This is the base of a robot's lift. It stands on both halves of a hinged chassis and holds the lift linkage. Datum: floor, mid-plane and drive axle, with y backward.

- A 30 mm round bar at y -250, z 80 rests on the front half. A 28 mm square bar at y 170, z 80 takes the rear support: 190 N m at each end with the load centred, and about 310 N m at one end with it off centre.
- Lever shafts turn in bushes, 38 mm outside and 20 long, at y -186 and 74, z 105. Their levers start 128 mm from the mid-plane.
- The reducer (pilot 100, twelve M6 on 118) bolts on from the right at y 252, z 115, 123.5 mm out. Its rod pushes with 10.3 kN, 65 mm inside that face.
- Guide bushes, 32 mm outside, stand at x ±72, y -25.
- A camera with a 72 mm square flange looks down from z 105 at the centre.
- Two M8 x 1 proximity switches stand in the right wall, at y -129, z 77 and y 35, z 121, and sense the levers.
- Chassis beams reach z 70 between y -110 and -50.

Yearly need: 1,500.

Bars, shafts, reducer, guides and camera must all hold their places to each other, so I make one casting and bore it. Sand-cast A356 suits 1,500 a year, and the mould parts at z 105 with draft both ways.

Two side walls, 21.5 mm thick, carry the bushes. Their outer faces are milled at 123.5 mm, which leaves the levers room. The underside arches to z 78 over the chassis beams.

The rod is the hard case: 10.3 kN x 65 mm = 670 N m tries to bend the right wall. That wall is 47.5 mm thick round the reducer, and the left one 35.5 mm at the square bar. A cross member, 34 x 40 mm, takes the thrust across to the left wall, with 8 mm radii at its roots.

The guides' bosses are 55 mm high and hang on the walls. A bridge between them holds the camera. M8 threads from above take screws that lock both bars.

The model, in FreeCAD:

```python
"""Carrier."""

from math import cos, radians, sin, tan
import FreeCAD as App
import Part
from FreeCAD import Vector

SIDES = (1, -1)
STOCK = 2
CUTTER_R = 8.5
CAMERA_HOLE_D = 52
CAMERA_FLANGE = (72, 4)
CAMERA_SCREW_PITCH = 60
BAR_Y = (-250, 170)
BAR_Z = 80
BAR_D = 30
BAR_SQUARE = 28
CARRIER_IN, CARRIER_OUT, CARRIER_Z0, CARRIER_ARCH_Z, CARRIER_BELLY_Z, CARRIER_Z1 = 102, 123.5, 54, 78, 66, 128
TAIL_IN, TAIL_Y = {1: 88, -1: 76}, 104  # the walls' thick ends, which hold the square bar; the reducer's is thicker, as the rod pushes beside it
REAR_MEMBER, REAR_MEMBER_R = (118, BAR_Y[1] - 18, 74, 114), 5  # the rear cross member: front, back, underside and top; its edges
ROOT_R = 8  # where that member and the thick ends meet the walls
SHAFT_Y = (-186, 74)
SHAFT_Z = 105
BUSH_25 = (25, 32, 39, 32, 3.5)
BUSH_30 = (30, 38, 46, 20, 4)
CRANK_AT = (252, 115)
REDUCER_PILOT = 100
REDUCER_FLANGE = (140, 12)
REDUCER_PCD = 118
REDUCER_SCREWS = 12
GUIDES = [(s * 72, -25) for s in SIDES]
GUIDE_BOSS_Z0 = 92
GUIDE_BOSS_Z1 = 147
CAMERA_PAD_Z, CAMERA_BRIDGE = SHAFT_Z, (128, 88)  # the floor camera's lens stands 100 above the floor
LIFT_SWITCHES = [(SHAFT_Y[0] + 57, SHAFT_Z - 28), (SHAFT_Y[1] - 39, SHAFT_Z + 16)]

XY = App.Placement()
XZ = App.Placement(Vector(), App.Rotation(Vector(1, 0, 0), Vector(0, 0, 1), Vector(0, -1, 0)))
YZ = App.Placement(Vector(), App.Rotation(Vector(0, 1, 0), Vector(0, 0, 1), Vector(1, 0, 0)))


def slope(angle):
    return tan(radians(angle))


def polar(radius, angle, centre=(0, 0)):
    return centre[0] + radius * cos(radians(angle)), centre[1] + radius * sin(radians(angle))


def circle_of(diameter, count, first=0):
    return [polar(diameter / 2, first + 360 * k / count) for k in range(count)]


def outline(points, z=0):
    """A closed wire at height z; it is round at those corners whose point has a radius as its third number."""
    corners = []
    for k, point in enumerate(points):
        here = Vector(point[0], point[1], z)
        if len(point) < 3:
            corners.append([here])
            continue
        before, after = points[k - 1], points[(k + 1) % len(points)]
        a = (Vector(before[0], before[1], z) - here).normalize()
        b = (Vector(after[0], after[1], z) - here).normalize()
        middle, half, radius = (a + b).normalize(), a.getAngle(b) / 2, point[2]
        reach = radius / tan(half)
        corners.append([here + a * reach, here + middle * (radius / sin(half) - radius), here + b * reach])
    edges = []
    for k, corner in enumerate(corners):
        edges.append(Part.LineSegment(corners[k - 1][-1], corner[0]).toShape())
        if len(corner) > 1:
            edges.append(Part.Arc(*corner).toShape())
    return Part.Wire(edges)


def oblong(x0, x1, y0, y1):
    (x0, x1), (y0, y1) = sorted((x0, x1)), sorted((y0, y1))
    return [(x1, y0), (x1, y1), (x0, y1), (x0, y0)]


def centred(width, height, x=0, y=0):
    return oblong(x - width / 2, x + width / 2, y - height / 2, y + height / 2)


def round_corners(points, radius):
    """Gives a radius to all corners except those on the carrier's parting."""
    return [(u, v, radius) if abs(v - SHAFT_Z) > 1 else (u, v) for u, v in points]


def drafted(width, height, radius, z0, z1, angle):
    """A round-cornered block that has its size at z0 and narrows toward z1."""
    wires = []
    for z, inset in ((z0, 0), (z1, abs(z1 - z0) * slope(angle))):
        corners = centred(width - 2 * inset, height - 2 * inset)
        wires.append(outline([(x, y, radius - inset) for x, y in corners], z))
    return Part.makeLoft(wires, True, True)


def prism(points, on, start, end):
    solid = Part.Face(outline(points, start)).extrude(Vector(0, 0, end - start))
    return solid.transformed(on.toMatrix())


def turned(profile):
    """A solid of revolution about Z from (radius, z) points."""
    points = [Vector(r, 0, z) for r, z in profile]
    return Part.Face(Part.makePolygon(points + points[:1])).revolve(Vector(0, 0, 0), Vector(0, 0, 1), 360)


def rod(d, z0, z1):
    return Part.makeCylinder(d / 2, z1 - z0, Vector(0, 0, z0))


def across(side, x, y, z):
    """A place whose Z points outward on that side and whose Y points up."""
    return App.Placement(Vector(side * x, y, z), App.Rotation(Vector(0, side, 0), Vector(0, 0, 1), Vector(side, 0, 0)))


PITCH = {3: 0.5, 4: 0.7, 5: 0.8, 6: 1, 8: 1.25, 10: 1.5, 12: 1.75, 16: 2}
TAP_DRILL = {3: 2.5, 4: 3.3, 5: 4.2, 6: 5, 8: 6.8, 10: 8.5, 12: 10.2, 16: 14}
LEAD_IN = 0.5


def drill_depth(size, depth):
    """How deep the tap drill's full diameter goes under a blind thread."""
    return depth + 3 * PITCH[size]


def tapped(size, depth):
    """A blind thread from z = 0 down, and the core hole under it."""
    core, floor = TAP_DRILL[size] / 2, drill_depth(size, depth)
    return turned([(0, 1), (size / 2, 1), (size / 2, -depth), (core, -depth), (core, -floor), (0, -floor - core / slope(70))])


def bore(d, depth):
    """A fitting bore from z = 0 down, with a lead-in."""
    r = d / 2
    return turned([(0, 0.5), (r + LEAD_IN + 0.5, 0.5), (r, -LEAD_IN), (r, -depth), (0, -depth)])


def grid(pitch_x, pitch_y, x=0, y=0):
    return centred(pitch_x, pitch_y, x, y)


CAMERA_SCREWS = grid(CAMERA_SCREW_PITCH, CAMERA_SCREW_PITCH)
CAMERA_PAD = CAMERA_FLANGE[0] + 6
REDUCER_SCREW_PLACES = circle_of(REDUCER_PCD, REDUCER_SCREWS, 15)
SET_SCREWS = [(s * (CARRIER_IN + CARRIER_OUT) / 2, y) for y in BAR_Y for s in SIDES]
CAMERA_SPOT = centred(CAMERA_PAD, CAMERA_BRIDGE[1] + 20)


def carrier_wall(side):
    """The outline of a side wall as (y, z); the right one has a lug for the lower switch and reaches back to carry the reducer."""
    front, rear, (y, z), r = BAR_Y[0] - 24, BAR_Y[1] + 28, CRANK_AT, REDUCER_FLANGE[0] / 2 + 3
    low = [(front - 1.5, SHAFT_Z), (front, CARRIER_Z0 + 3), (BAR_Y[0] + 24, CARRIER_Z0 + 3), (BAR_Y[0] + 45, CARRIER_ARCH_Z)]
    if side < 0:
        low += [(LIFT_SWITCHES[0][0] + dy, level) for dy, level in ((-22, CARRIER_ARCH_Z), (-10, CARRIER_BELLY_Z), (10, CARRIER_BELLY_Z), (22, CARRIER_ARCH_Z))]
    low += [(SHAFT_Y[1] - 70, CARRIER_ARCH_Z), (SHAFT_Y[1] - 30, CARRIER_BELLY_Z), (BAR_Y[1] - 40, CARRIER_BELLY_Z), (BAR_Y[1] - 18, CARRIER_Z0), (rear, CARRIER_Z0)]
    if side > 0:
        tail = [(rear + 1.5, SHAFT_Z), (rear + 0.8, CARRIER_Z1)]
    else:
        tail = [(y - r / 2, z - r), (y + r / 2, z - r), (y + r - 1, z - r / 2), (y + r, SHAFT_Z), (y + r - 1.5, z + r / 2), (y + r / 2, z + r), (y - r / 2, z + r), (y - r + 2, z + r / 2), (y - r + 1, CARRIER_Z1)]
    humps = [(at_y + dy, CARRIER_Z1 + dz) for at_y, reach in zip(reversed(SHAFT_Y), (48, 12)) for dy, dz in ((34, 0), (12, 7), (-reach, 7), (-reach - 22, 0))]
    return [*low, *tail, *humps, (front - 0.8, CARRIER_Z1)]


def double_draft(a, b, z0, z1):
    """A section that is widest, from a to b, on the carrier's parting."""
    up, down = (z1 - SHAFT_Z) * slope(1.1), (SHAFT_Z - z0) * slope(1.1)
    return [(a + down, z0), (b - down, z0), (b, SHAFT_Z), (b - up, z1), (a + up, z1), (a, SHAFT_Z)]


def is_tail_root(edge):
    c = edge.CenterOfMass
    return abs(c.y - TAIL_Y) < 1 and abs(abs(c.x) - CARRIER_IN) < 1


def is_member_root(edge):
    c = edge.CenterOfMass
    front, back, underside, top = REAR_MEMBER
    inside = TAIL_IN[1 if c.x > 0 else -1]
    return abs(abs(c.x) - inside) < 1 and front - 1 < c.y < back + 1 and underside - 1 < c.z < top + 1


def carrier_casting():
    walls = []
    for s in SIDES:
        thin, thick = [
            prism([(s * x, z) for x, z in double_draft(inside, CARRIER_OUT + STOCK + 1, 30, 200)], XZ, -400, 400)
            for inside in (CARRIER_IN, TAIL_IN[s])
        ]
        thick = thick.common(prism(double_draft(TAIL_Y, 420, 30, 200), YZ, -200, 200))
        wall = thin.fuse(thick).removeSplitter()
        wall = wall.makeFillet(ROOT_R, [e for e in wall.Edges if is_tail_root(e)])
        walls.append(wall.common(prism(round_corners(carrier_wall(s), 8), YZ, -150, 150)))
    # cross members; the rear one takes the rod's thrust across to the other wall
    members = [
        prism(double_draft(BAR_Y[0] + 21, BAR_Y[0] + 35, 72, 114), YZ, -CARRIER_IN - 5, CARRIER_IN + 5),
        prism(round_corners(double_draft(*REAR_MEMBER), REAR_MEMBER_R), YZ, -CARRIER_IN - 5, CARRIER_IN + 5),
    ]
    carrier = walls[0].multiFuse([walls[1], *members]).removeSplitter()
    carrier = carrier.makeFillet(ROOT_R, [e for e in carrier.Edges if is_member_root(e)])
    # the guides' bosses hang on the walls, and the camera's bridge between them
    for x, y in GUIDES:
        carrier = carrier.fuse(prism(double_draft(y - 14, y + 14, 94, 126), YZ, x, x / abs(x) * (CARRIER_IN + 5)))
    for level in (GUIDE_BOSS_Z0 + 1, CAMERA_PAD_Z + STOCK):
        carrier = carrier.fuse(drafted(*CAMERA_BRIDGE, 10, SHAFT_Z, level, 2))
    carrier = carrier.removeSplitter()
    carrier = carrier.cut(turned([(0, 80), (CAMERA_HOLE_D / 2 + 0.6, 80), (CAMERA_HOLE_D / 2, SHAFT_Z), (CAMERA_HOLE_D / 2 + 0.2, 112), (0, 112)]))
    for x, y in GUIDES:
        boss = turned([(0, GUIDE_BOSS_Z0), (23.6, GUIDE_BOSS_Z0), (24, SHAFT_Z), (23, GUIDE_BOSS_Z1 + STOCK), (0, GUIDE_BOSS_Z1 + STOCK)])
        carrier = carrier.fuse(boss.translated(Vector(x, y, 0)))
    return carrier.removeSplitter()


def make_carrier():
    wall, tail = CARRIER_OUT - CARRIER_IN, CARRIER_OUT - TAIL_IN[-1]
    cuts = []
    for s in SIDES:
        cuts.append(Part.makeBox(150 - CARRIER_OUT, 800, 250, Vector(min(s * CARRIER_OUT, s * 150), -400, 0)))
        for y in SHAFT_Y:
            cuts.append(bore(BUSH_30[1], wall + 0.5).transformed(across(s, CARRIER_OUT, y, SHAFT_Z).toMatrix()))
        cuts.append(bore(BAR_D, wall + 0.5).transformed(across(s, CARRIER_OUT, BAR_Y[0], BAR_Z).toMatrix()))
    cuts.append(prism(centred(BAR_SQUARE, BAR_SQUARE, BAR_Y[1], BAR_Z), YZ, -150, 150))
    cuts.append(prism([(x, y, CUTTER_R) for x, y in CAMERA_SPOT], XY, CAMERA_PAD_Z, CAMERA_PAD_Z + STOCK + 1))
    for x, y in CAMERA_SCREWS:
        cuts.append(rod(4, GUIDE_BOSS_Z0, CAMERA_PAD_Z + 1).translated(Vector(x, y, 0)))
    reducer = across(-1, CARRIER_OUT, *CRANK_AT)
    cuts.append(bore(REDUCER_PILOT, tail + 1).transformed(reducer.toMatrix()))
    for x, y in REDUCER_SCREW_PLACES:
        place = reducer * App.Placement(Vector(x, y, 0), App.Rotation())
        cuts.append(tapped(6, 20).transformed(place.toMatrix()))
    for y, z in LIFT_SWITCHES:
        cuts.append(rod(8, -wall - 1, 1).transformed(across(-1, CARRIER_OUT, y, z).toMatrix()))
    for x, y in GUIDES:
        top = Vector(x, y, GUIDE_BOSS_Z1)
        cuts.append(rod(50, 0, STOCK + 1).translated(top))
        cuts.append(bore(BUSH_25[1], GUIDE_BOSS_Z1 - GUIDE_BOSS_Z0 + 1).translated(top))
    for x, y in SET_SCREWS:
        cuts.append(rod(8, BAR_Z, CARRIER_Z1 + 1).translated(Vector(x, y, 0)))
    carrier = carrier_casting()
    for tool in cuts:
        carrier = carrier.cut(tool)
    return carrier.removeSplitter()


result = make_carrier()
Part.show(result)
```
